Hold a riding heat sink down on the roof of an SFP+ port, with about 5 N once a module has lifted it 0.35 mm, and stop it at 0.75. Taking x from the mouth and heights from the roof, the sink's base is 13.6 mm wide and 1.2 thick at x 10.5 to 48.5, with pins at x 14.2 to 44.45 within 5.2 mm of centre, but none from 1.8 to 4.2 mm off centre; neighbours follow at 14.25 pitch. The roof offers two anchors at x 9.5 to 10.3, 4 mm off centre, with room 1.7 wide and 0.25 high above openings in the roof at x 9.3 to 10.5, and the cage's rear face at x 49.05 has a catch 2 mm wide, 3.1 to 4.3 below the roof. The part also carries a light pipe: pegs of 1.2 mm at x 51.5, 4.7 below the roof, with 4.2 to 4.7 mm off centre free to grip them, and a barb at x 8.95 to 9.55, 2.25 above the roof. Yearly need: 300,000.

The force must hold over a small lift in little height, so I stamp a frame with its own leaves from 0.15 mm stainless spring steel 301, in a progressive die that bends the leaves across the grain.

The frame's opening passes the pins. Two leaves ahead of them and two behind, each 1.6 mm wide, press on the bare ends of the base. A hump in each leaf adds length between a root and a bearing point that are only about 3 mm apart, and round reliefs at the roots spread the stress. Leaves made to just touch the resting base would give only about 2.3 N at 0.35 mm of lift. So each hump is bent 13 degrees further in the free part, which is what the program draws: this sets its bearing point about 0.4 mm lower and brings the force to about 5 N. Side rails are bent down to end 0.75 mm above the base: they stiffen the frame and stop the lift.

At the front, toes hook under the anchors. They dip 14 degrees, so they lie flat when the clip is tilted to slide in, and it then swings down. The rear leg has a window that snaps over the catch, and two forks with slots open to the rear for the pegs. The front bar is notched for the barb. The 5 N is to be tested.

The part in FreeCAD (millimetres):

```python
"""Spring clip. Frame with four leaves on the sink; toes hook under the roof's anchors, the tongue snaps on the rear cover.

x runs from the mouth to the rear, and z down from the roof's outer face, so heights above the roof are negative.
"""

import FreeCAD as App
import Part
from FreeCAD import Vector
from math import cos, radians, sin, tan

DEPTH = 48.8
T = 0.25
PLAY = 0.1
SLIP = 0.05
PUNCH_R = 0.15
SIDES = (-1, 1)
CLIP_CATCH_Z = 3.7
CLIP_CATCH_W = 2
CLIP_CATCH_L = 1.2
BAND_T = 0.05
BASE_X = 10.5
BASE_T = 1.2
BOSS_H = 1
LIFT = BOSS_H - T  # up to the clip's rails: the boss is then flush with the roof
CLIP_T, CLIP_Z, CLIP_W = 0.15, -2.6, 13.7
CLIP_R, RAIL_R, RAIL_SLOPE = 0.6, 0.9, 52  # the least radii that hard strip takes across and along the grain, so the rails are bent down and not hemmed
FOOT_X, FOOT_GAP, RAIL_X, RAIL_END, FRAME_W, RELIEF = 8.2, 5, 10.5, 47, 11.4, 0.3
HEEL_W, HEEL_Z, HEEL_END, HEEL_SLIT = 0.7, -1.5, -0.4, 0.2  # straight legs at the front corners
TOE_Y, TOE_W, ANCHOR_X, ANCHOR_W = 4, 1.5, 9.9, 0.8  # toes under anchors that are bent up from the roof
TOE_X, TOE_Z, CLIP_TILT = ANCHOR_X - ANCHOR_W / 2, -BAND_T - CLIP_T / 2, 14  # the clip swings home about this point; its toes lie flat when it is tilted
OPEN_X, OPEN_END, OPEN_W, OPEN_TAPER, BAR_L, LEAF_SLIT = 10.1, 48, 10.6, 2.8, 1.6, 0.35
LEAF_W, LEAF_ROOT, HUMP, LEAF_L, LEAF_TIP = 1.6, 0.35, 1.3, 3, 0.85  # root, hump and bearing point from the opening's end
HUMP_H, LEAF_DIP, LEAF_LIFT = 0.8, 0.25, 0.5  # to the corners of hump and bearing before they are rounded, and to the tip
LEAF_FREE = 13  # degrees that a hump is bent further than in the sizes above, at which a leaf just touches the resting base
APRON_Z, TONGUE_Z, FORK_Y, FORK_W, FORK_END, PRONG_R = 1.4, 7.2, 4.3, 2.8, 52.7, 0.3
PIPE_Y = 3
ROD_X = 7.8
PEG_X = 51.5
PEG_Z = 4.7
PEG_D = 1.2
TIE = 1.15
POST_END = ROD_X + TIE


def outline(corners):
    """Face within corners (u, v), or (u, v, r) where they are rounded."""
    points = [Vector(*c[:2]) for c in corners]
    bends = []
    for before, p, after, corner in zip([points[-1], *points], points, [*points[1:], points[0]], corners):
        if len(corner) == 2:
            bends.append([p])
            continue
        r = corner[2]
        a, b = (before - p).normalize(), (after - p).normalize()
        half = a.getAngle(b) / 2
        middle = p + (a + b).normalize() * (r / sin(half) - r)
        bends.append([p + a * (r / tan(half)), middle, p + b * (r / tan(half))])
    edges = []
    for last, bend in zip([bends[-1], *bends], bends):
        edges.append(Part.LineSegment(last[-1], bend[0]).toShape())
        if len(bend) == 3:
            edges.append(Part.Arc(*bend).toShape())
    return Part.Face(Part.Wire(edges))


def strip(t, path):
    """Section of bent strip along its middle line; a corner (u, v, r) has the inside radius r."""
    points = [Vector(*p[:2]) for p in path]
    ways = [(b - a).normalize() for a, b in zip(points, points[1:])]
    turns = zip([ways[0], *ways], [*ways, ways[-1]])
    left, right = [], []
    for (u, v, *radius), (a, b) in zip(path, turns):
        mitre = Vector(0, 0, t / 2).cross(a + b) * (1 / (1 + a.dot(b)))
        for side, line in ((1, left), (-1, right)):
            inner = side * a.cross(b).z > 0
            line.append((u + side * mitre.x, v + side * mitre.y, *[r if inner else r + t for r in radius]))
    return outline([*right, *left[::-1]])


def upright(section, y, w):
    """Extrude a section in x and z from y towards the negative side."""
    return section.rotated(Vector(), Vector(1, 0, 0), 90).translated(Vector(0, y, 0)).extrude(Vector(0, -w, 0))


def span(x0, x1, y0, y1, z0, z1):
    """A block between three pairs of limits."""
    return Part.makeBox(abs(x1 - x0), abs(y1 - y0), abs(z1 - z0), Vector(min(x0, x1), min(y0, y1), min(z0, z1)))


top, toe_l, dip = CLIP_Z + CLIP_T / 2, ANCHOR_W - PLAY, tan(radians(CLIP_TILT))
foot, back = FOOT_X + CLIP_T / 2, DEPTH + T + CLIP_T / 2
fork, tongue_w = FORK_Y + CLIP_T / 2, 2 * (FORK_Y - RAIL_R)
slope = radians(RAIL_SLOPE)
knee, hem = FRAME_W / 2 + (RAIL_R + CLIP_T / 2) * tan(slope / 2), -BASE_T - LIFT - CLIP_T / 2 * cos(slope)
catch_root = CLIP_CATCH_Z - CLIP_CATCH_L / 2

profile = strip(CLIP_T, [(TOE_X + toe_l, TOE_Z + toe_l * dip), (foot, TOE_Z - (TOE_X - foot) * dip, CLIP_R), (foot, top, CLIP_R), (back, top, CLIP_R), (back, TONGUE_Z)])
clip = upright(profile, CLIP_W / 2, CLIP_W)

# room for pins and rails, with round reliefs at leaves and rails
mouth = 2 * (PIPE_Y + LEAF_SLIT) + LEAF_W
bar_w = 4 * PIPE_Y - mouth
edge = [
    (OPEN_X + BAR_L, bar_w / 2, PUNCH_R),
    (OPEN_X, bar_w / 2),
    (OPEN_X, mouth / 2),
    (OPEN_X + OPEN_TAPER, OPEN_W / 2, PUNCH_R),
    (OPEN_END - OPEN_TAPER, OPEN_W / 2, PUNCH_R),
    (OPEN_END, mouth / 2),
    (OPEN_END, bar_w / 2),
    (OPEN_END - BAR_L, bar_w / 2, PUNCH_R),
]
opening = outline([*edge, *[(x, -y, *r) for x, y, *r in edge[::-1]]])
clip = clip.cut(opening.translated(Vector(0, 0, CLIP_Z)).extrude(Vector(0, 0, CLIP_T)))
for s in SIDES:
    slits = [(x, s * PIPE_Y + side * (LEAF_W + LEAF_SLIT) / 2) for x in (OPEN_X, OPEN_END) for side in SIDES]
    reliefs = [(x, s * FRAME_W / 2) for x in (RAIL_X - RELIEF / 2, RAIL_END + RELIEF / 2)]
    for x, y in slits:
        clip = clip.cut(Part.makeCylinder(LEAF_SLIT / 2, CLIP_T, Vector(x, y, CLIP_Z)))
    clip = clip.cut(span(RAIL_X - RELIEF, RAIL_END + RELIEF, s * FRAME_W / 2, s * CLIP_W, CLIP_Z, CLIP_Z + CLIP_T))
    for x, y in reliefs:
        clip = clip.cut(Part.makeCylinder(RELIEF / 2, CLIP_T, Vector(x, y, CLIP_Z)))

# gap between the feet
clip = clip.cut(span(FOOT_X, POST_END + PLAY, -FOOT_GAP / 2, FOOT_GAP / 2, CLIP_Z, 0))
for s in SIDES:
    corner = span(FOOT_X, BASE_X, s * (CLIP_W / 2 - HEEL_W - HEEL_SLIT), s * CLIP_W / 2, HEEL_Z, -HEEL_Z)
    heel = span(FOOT_X, FOOT_X + CLIP_T, s * (CLIP_W / 2 - HEEL_W), s * CLIP_W / 2, HEEL_Z, HEEL_END)
    clip = clip.cut(corner).fuse(heel)

# toes
waste = span(TOE_X - PLAY, BASE_X, -CLIP_W / 2, CLIP_W / 2, -CLIP_R, CLIP_R).fuse(
    span(FOOT_X, BASE_X, -FOOT_GAP / 2, FOOT_GAP / 2, -CLIP_R, CLIP_R)
)
for s in SIDES:
    waste = waste.cut(
        span(ANCHOR_X - ANCHOR_W, ANCHOR_X + ANCHOR_W, s * TOE_Y - TOE_W / 2, s * TOE_Y + TOE_W / 2, -2 * CLIP_R, 2 * CLIP_R)
    )
clip = clip.cut(waste)

# the tongue, with its window and notch
inside, outside = DEPTH + T, DEPTH + T + CLIP_T
for s in SIDES:
    clip = clip.cut(span(inside, outside, s * tongue_w / 2, s * CLIP_W / 2, APRON_Z, TONGUE_Z))
clip = clip.cut(
    span(inside, outside, -CLIP_CATCH_W / 2 - PLAY, CLIP_CATCH_W / 2 + PLAY, catch_root - PLAY, catch_root + CLIP_CATCH_L + SLIP)
).cut(span(inside, outside, -tongue_w / 4, tongue_w / 4, PEG_Z + FORK_W / 2, TONGUE_Z))

# bearing point and tip of a free leaf, swung down about the hump's corner; lengths are from the opening's end
crest, turn = top - HUMP_H, radians(LEAF_FREE)
bearing, tip = (
    (HUMP + (u - z * tan(turn)) * cos(turn), crest + (z + u * tan(turn)) * cos(turn))
    for u, z in ((LEAF_L - HUMP, LEAF_DIP - BASE_T - crest), (LEAF_L + LEAF_TIP - HUMP, -BASE_T - LEAF_LIFT - crest))
)

for s in SIDES:
    rail = strip(CLIP_T, [(s * OPEN_W / 2, top), (s * knee, top, RAIL_R), (s * (knee + (hem - top) / tan(slope)), hem)])
    rail = rail.rotated(Vector(), Vector(1, 1, 1), 120).translated(Vector(RAIL_X, 0, 0))
    clip = clip.fuse(rail.extrude(Vector(RAIL_END - RAIL_X, 0, 0)))
    prong = strip(CLIP_T, [(back, s * tongue_w / 3), (back, s * fork, RAIL_R), (FORK_END, s * fork)])
    clip = clip.fuse(prong.translated(Vector(0, 0, PEG_Z - FORK_W / 2)).extrude(Vector(0, 0, FORK_W)))
    for end, way in ((OPEN_X, 1), (OPEN_END, -1)):
        leaf = strip(CLIP_T, [(end, top), (end + way * LEAF_ROOT, top, CLIP_R), (end + way * HUMP, top - HUMP_H, CLIP_R),
                              (end + way * bearing[0], bearing[1], CLIP_R), (end + way * tip[0], tip[1])])
        clip = clip.fuse(upright(leaf, s * PIPE_Y + LEAF_W / 2, LEAF_W))

# the forks' slots, open to the rear
slot_x, slot_r = PEG_X + PLAY / 2, (PEG_D + PLAY) / 2
slots = Part.makeCylinder(slot_r, CLIP_W, Vector(slot_x, -CLIP_W / 2, PEG_Z), Vector(0, 1, 0)).fuse(
    span(slot_x, FORK_END + PLAY, -CLIP_W / 2, CLIP_W / 2, PEG_Z - slot_r, PEG_Z + slot_r)
)
clip = clip.cut(slots).removeSplitter()
ends = [
    e for e in clip.Edges
    if e.CenterOfMass.x > FORK_END - 1e-4 and abs(e.tangentAt(e.FirstParameter).y) > 0.999
]
clip = clip.makeFillet(PRONG_R, ends)

result = clip
Part.show(result)
```
